This is the underside of a small aircraft's left wing, 40 a year, bonded to spars, ribs and foam backing. Measured out from the aircraft's centre and aft from the root's leading edge, the chord is 510 mm from 145 to 1,374 mm out, then narrows to 395 mm at 2,350 mm, where it starts 35 mm further aft. It must let through a 10 mm thick launch hook at 205 mm out, 128 to 248 mm aft; washers of 24 mm at (231, 153) and (396, 153), and of 16 mm at (175, 342) and (235, 342), which clamp on the spars; and two 76 × 66 mm servo hatches near (1,649, 268) and (1,979, 251). The aileron's hinge line runs from 348 mm aft at 1,374 mm out to 299 mm at 2,350 mm. Mean air load is 1.5 kPa, and the sun heats it to 60 °C.

A single curved shell 2.2 m long, at 40 a year, calls for a cheap tool: polycarbonate sheet, vacuum-formed and trimmed on the router. It is 1.4 mm thick and relies on its foam backing to stay smooth.

From 22 % of the chord aft the underside is flat, so spars and servo hatches sit on a plane. Only the nose is curved, and it opens towards the seam, so the skin lifts off its tool.

The bolt holes are 25 and 17.5 mm, larger than the washers, so that the bolts clamp metal and never squeeze plastic. The hook's slot is 10.3 mm wide. The hatch openings leave 0.6 mm all round.

At the aileron the edge runs 10.5 mm ahead of the hinge line and overhangs the aileron's round nose. Inside corners follow the router's cutter, with a radius of 3.2 mm or more.

CAD program (CadQuery, mm):

```python
"""Left lower skin."""

import math
import cadquery as cq

BOND = 0.15  # glue line between skins and what they hold
SEAM = 0.09  # half of the glue line where the edges of two skins meet
UPPER, LOWER = 1, -1
WING_WALL = 1.4
INCIDENCE = 1.2  # the wing's flat underside lies level
# flat_from, angle, fullness, wall
WING_FOIL = {UPPER: (0.62, 10.5, (0.42, 0.22, 1.535, 0.42), WING_WALL), LOWER: (0.22, INCIDENCE, (0.8, 0.2, 1.05, 0.4), WING_WALL)}
ROOT_X = 144.5
BREAK_X = 1374
JOINT_X = 2350
ROOT_CHORD = 510
WING_PLAN = [(ROOT_X, 0, ROOT_CHORD), (BREAK_X, 0, ROOT_CHORD), (JOINT_X, 35, 395)]
AILERON_HINGE = (348, 299)  # behind the root's leading edge, at the break and at the joint
SPAR_V = 153
REAR_SPAR_V = 342
# v, bolts
MAIN_JOINER = (SPAR_V, (231, 396))
REAR_JOINER = (REAR_SPAR_V, (175, 235))
JOINERS = (MAIN_JOINER, REAR_JOINER)
SHOE_X, SHOE_V, SHOE_T = 205, (128, 248), 10  # the catapult's cradle pushes here
CUTTER_R = 3.2
AILERON_SERVOS = (278, 608)
HATCH = (76, 66)
HATCH_R = 5
HATCH_Y = -66
HATCH_PLAY = 0.6
CUT_H = 160


def tan(degrees):
    return math.tan(math.radians(degrees))


def sin(degrees):
    return math.sin(math.radians(degrees))


def cos(degrees):
    return math.cos(math.radians(degrees))


def along(rows, x):
    """The row at x, on the straight lines between the rows."""
    a, b = next(((a, b) for a, b in zip(rows, rows[1:]) if x <= b[0]), rows[-2:])
    return tuple(p + (q - p) * (x - a[0]) / (b[0] - a[0]) for p, q in zip(a, b))


def longer(rows, by):
    """The rows run on past both ends."""
    return [along(rows, rows[0][0] - by), *rows[1:-1], along(rows, rows[-1][0] + by)]


STEPS = [k / 12 for k in range(13)]


def nose(le, chord, foil, side, inset=0):
    """Points on the round front of a half aerofoil, inset below its outer face."""
    flat_from, angle, (a, b, c, d), wall = foil
    y = flat_from * chord
    z = (chord - wall - y) * tan(angle) + wall / cos(angle)
    poles = [(0, 0), (0, a * z), (b * y, c * z), (y - d * y, z + d * y * tan(angle)), (y, z)]
    curve = cq.Edge.makeBezier([cq.Vector(*p) for p in poles])
    points = []
    for t in STEPS:
        p, q = curve.positionAt(t, mode="parameter"), curve.tangentAt(t, mode="parameter")
        points.append((le + p.x + q.y * inset, side * (p.y - q.x * inset)))
    return points


def section(x, le, chord, foil, side):
    """The skin's wall at one station."""
    _, angle, _, wall = foil
    te = le + chord
    arc = [(te - wall + wall * sin(a), side * wall * cos(a)) for a in (angle, 45, 90)]
    outer = nose(le, chord, foil, side)
    inner = nose(le, chord, foil, side, wall)[::-1]
    return (
        cq.Workplane("YZ", origin=(x, 0, 0))
        .spline(outer, parameters=STEPS)
        .lineTo(*arc[0])
        .threePointArc(arc[1], arc[2])
        .lineTo(te - wall, 0)
        .lineTo(*inner[0])
        .spline(inner, parameters=STEPS)
        .close()
        .val()
    )


def rounded_box(x, y, radius):
    """A cutter through the skin, its corners rounded."""
    return (
        cq.Workplane("XY")
        .box(x[1] - x[0], y[1] - y[0], CUT_H)
        .edges("|Z")
        .fillet(radius)
        .translate(((x[0] + x[1]) / 2, (y[0] + y[1]) / 2, 0))
    )


AILERON_MEAN = (WING_FOIL[UPPER][1] - WING_FOIL[LOWER][1]) / 2
WING_FLOOR = -(ROOT_CHORD - WING_WALL) * sin(INCIDENCE)  # inner face of the flat lower skin


def on_hinge(x):
    """The point on the aileron's hinge line at a station of the aileron, and the line's direction."""
    apex = [cq.Vector(s, le + chord - WING_WALL, 0) for s, le, chord in WING_PLAN[1:]]
    hinge = [cq.Vector(a.x, y, (a.y - y) * tan(AILERON_MEAN)) for a, y in zip(apex, AILERON_HINGE)]
    aft = (apex[0] - hinge[0]).normalized()
    up = (apex[1] - apex[0]).cross(aft).normalized()
    line = hinge[1] - hinge[0]
    return hinge[0] + line * (x / line.dot(aft.cross(up))), line.normalized()


def hatch_opening(x):
    """The opening for a servo hatch, as the router sees it."""
    hinge, across = on_hinge(x)
    # on the inner face of the flat skin, abreast of the hinge: x along it, y aft, z inward
    edge = [cq.Vector(s, le + chord - WING_WALL, 0) for s, le, chord in (along(WING_PLAN, hinge.x + k) for k in (0, 1))]
    inward = (edge[1] - edge[0]).cross(cq.Vector(0, cos(INCIDENCE), sin(INCIDENCE))).normalized()
    foot = hinge - inward * ((hinge - edge[0]).dot(inward) - 0.1)
    aft = inward.cross(across).normalized()
    across = aft.cross(inward)
    center = foot + aft * HATCH_Y - inward * (WING_WALL / 2)
    w, h = (size / 2 + HATCH_PLAY for size in HATCH)
    return (
        rounded_box((-w, w), (-h, h), HATCH_R + HATCH_PLAY)
        .rotate((0, 0, 0), (0, 0, 1), math.degrees(math.atan2(across.y, across.x)))
        .translate((center.x, center.y, 0))
    )


def chordwise(v):
    return v * cos(INCIDENCE) - WING_FLOOR * sin(INCIDENCE)


# One skin of a wing
sections = [section(*s, WING_FOIL[LOWER], LOWER) for s in longer(WING_PLAN, -SEAM)]
result = cq.Workplane(obj=cq.Solid.makeLoft(sections, True))
result = result.cut(
    cq.Workplane("XY", origin=(0, -20, -SEAM)).box(JOINT_X + 20, ROOT_CHORD + 40, 5, centered=False)
)

# The aileron's bay
lip = [(x, v - 10.5) for x, v in zip((BREAK_X + 0.5, JOINT_X), AILERON_HINGE)]
bay = [lip[0], along(lip, JOINT_X + 20), (JOINT_X + 20, ROOT_CHORD + 20), (lip[0][0], ROOT_CHORD + 20)]
result = result.cut(
    cq.Workplane("XY").polyline(bay).close().extrude(CUT_H / 2, both=True).edges("|Z").fillet(3.2)
)

# The servo hatches
for x in AILERON_SERVOS:
    result = result.cut(hatch_opening(x))

# The holes for the wing bolts
for (v, bolts), d in zip(JOINERS, (25, 17.5)):
    result = result.cut(
        cq.Workplane("XY")
        .pushPoints([(x, chordwise(v)) for x in bolts])
        .circle(d / 2)
        .extrude(CUT_H / 2, both=True)
    )

# The shoe's slot
result = result.cut(
    rounded_box(
        [SHOE_X + s * (SHOE_T / 2 + BOND) for s in (-1, 1)],
        (chordwise(SHOE_V[0] - 4), chordwise(SHOE_V[1] + 7)),
        CUTTER_R,
    )
)
```
